This cover closes the back of a small motor on a ball launcher. Datum: the driven wheel's middle, Z along the shaft toward the motor, Y toward the ball's path.

- Motor: 35.8 across from Z 25 to 68, narrower behind; terminals at Y ±11.8 reach Z 80.
- Seat: a flat mount at Z 25. Where Y is below 8.5, a 2 mm guard floor lies on it and must be clamped by this cover.
- Screws: two M2.5 into the mount at X ±29.2, Y 4.1.
- Leads: two, 1.5 mm thick, run from the terminals along the motor and leave close to the mount, on the side past Y 8.5. Some motors are fitted with their leads toward +X, others toward −X; one cover must suit both.

The motor gives off heat for hours at a time. Hands touch the cover. 3,000 a year.

The room inside follows the motor. At Z 68, where the can ends, about 2.5 mm remains round it for the 1.5 mm leads; the end wall's inside is at Z 82, 2 mm past the terminals. With 2 mm walls the outside tapers from about 30 mm radius at the foot to 21.6 at Z 73, then to 16.3 at the end. That taper is also the draft for a two-plate mould in ABS.

The screws lie just inside the foot's outline, so two flutes run down the sides and end in 2 mm ears. A driver reaches them straight from behind.

On the guard's side the foot stops at Z 27 and bears on the floor. Elsewhere it goes on to Z 25.8, and the 0.8 mm gap keeps the gate's vestige off the mount.

There are two lead notches, mirrored about Y, though each motor uses one: that saves a second mould. The spare notch must stay open: as the motors stand on the launcher, level or with the end pointing down, it is the cover's highest opening, and warm air leaves there. Two 5 mm holes in the end let cool air in.

The model, in build123d:

```python
"""Motor cover."""

from math import cos, hypot, radians, sin
from build123d import *

UP = Align.CENTER, Align.CENTER, Align.MIN
MOUNT_Z = 19
MOUNT_T = 6
MOTOR_Z = MOUNT_Z + MOUNT_T
MOTOR_D = 35.8
GUARD_D = 108
GUARD_WALL = 2
GUARD_STEP = 8.5
COVER_Z = MOTOR_Z + GUARD_WALL
COVER_WALL, COVER_FOOT = 2, MOTOR_Z + 0.8  # the gate's vestige under the skirt stays clear of the mount
COVER_LINE = (29.7, COVER_Z), (21.6, 73), (16.3, 84)  # radius at the foot, the crease and the end
FLUTE_OUT, FLUTE_ANGLE, FLUTE_R, EAR_T = 29.5, 8, 2.9, 2
FLUTES = [(s * FLUTE_OUT * cos(radians(FLUTE_ANGLE)), FLUTE_OUT * sin(radians(FLUTE_ANGLE))) for s in (1, -1)]
NOTCH_ANGLE, VENT_OUT = 39, 10.5


def outline(points, radius=0.0, corners=None):
    """A polygon; the corners listed, or all, are rounded."""
    area = sum(p[0] * q[1] - q[0] * p[1] for p, q in zip(points, [*points[1:], points[0]]))
    with BuildSketch() as sketch:
        Polygon(*(points if area > 0 else points[::-1]), align=None)
        if radius:
            chosen = points if corners is None else [points[k] for k in corners]
            fillet([v for v in sketch.vertices() if any(hypot(v.X - x, v.Y - y) < 1e-4 for x, y in chosen)], radius)
    return sketch.sketch


def cover_body(wall=0.0):
    """The motor cover's outside with its flutes and ears, or with a wall the room in it; both reach down almost to the mount."""
    (foot, z0), (crease, z1), (end, z2) = COVER_LINE
    skirt = foot + (foot - crease) * (z0 - COVER_FOOT) / (z1 - z0)
    with BuildPart() as cover:
        with BuildSketch(Plane.XZ):
            add(outline([(0, COVER_FOOT), (skirt - wall, COVER_FOOT), (crease - wall, z1 - wall / 4), (end - wall * 0.7, z2 - wall), (0, z2 - wall)], 1, (3,)))
        revolve(axis=Axis.Z)
        with Locations(*[(x, y, COVER_FOOT) for x, y in FLUTES]):
            if wall:
                Cone(FLUTE_R + 1.5, FLUTE_R + 2.1, 34, align=UP, mode=Mode.SUBTRACT)
            else:
                Cone(FLUTE_R + 0.6, FLUTE_R + 0.5, z0 - COVER_FOOT + EAR_T, align=UP)
                with Locations((0, 0, z0 - COVER_FOOT + EAR_T)):
                    Cone(FLUTE_R, FLUTE_R + 0.5, 28, align=UP, mode=Mode.SUBTRACT)
    return cover.part


with BuildPart() as cover:
    add(cover_body())
    add(cover_body(COVER_WALL), mode=Mode.SUBTRACT)
    with Locations((0, GUARD_STEP + 0.5, COVER_Z)):  # this side bears on the guard's floor
        Box(GUARD_D, GUARD_D, 2 * GUARD_WALL, align=(Align.CENTER, Align.MAX, Align.MAX), mode=Mode.SUBTRACT)
    for angle in (NOTCH_ANGLE, 180 - NOTCH_ANGLE):  # the leads leave through one of the two, whichever side the motor has them on
        with BuildSketch(Plane.YZ.rotated((0, 0, angle)).offset(MOTOR_D / 2)):
            add(outline([(-2.8, MOTOR_Z - 1), (2.8, MOTOR_Z - 1), (2.5, MOTOR_Z + 6), (-2.5, MOTOR_Z + 6)], 2, (2, 3)))
        extrude(amount=MOTOR_D / 2, mode=Mode.SUBTRACT)
    with Locations(*FLUTES):
        Hole(2.9 / 2)
    with Locations((0, VENT_OUT, COVER_LINE[2][1]), (0, -VENT_OUT, COVER_LINE[2][1])):
        Hole(2.5, COVER_WALL + 0.5)

result = cover.part
```
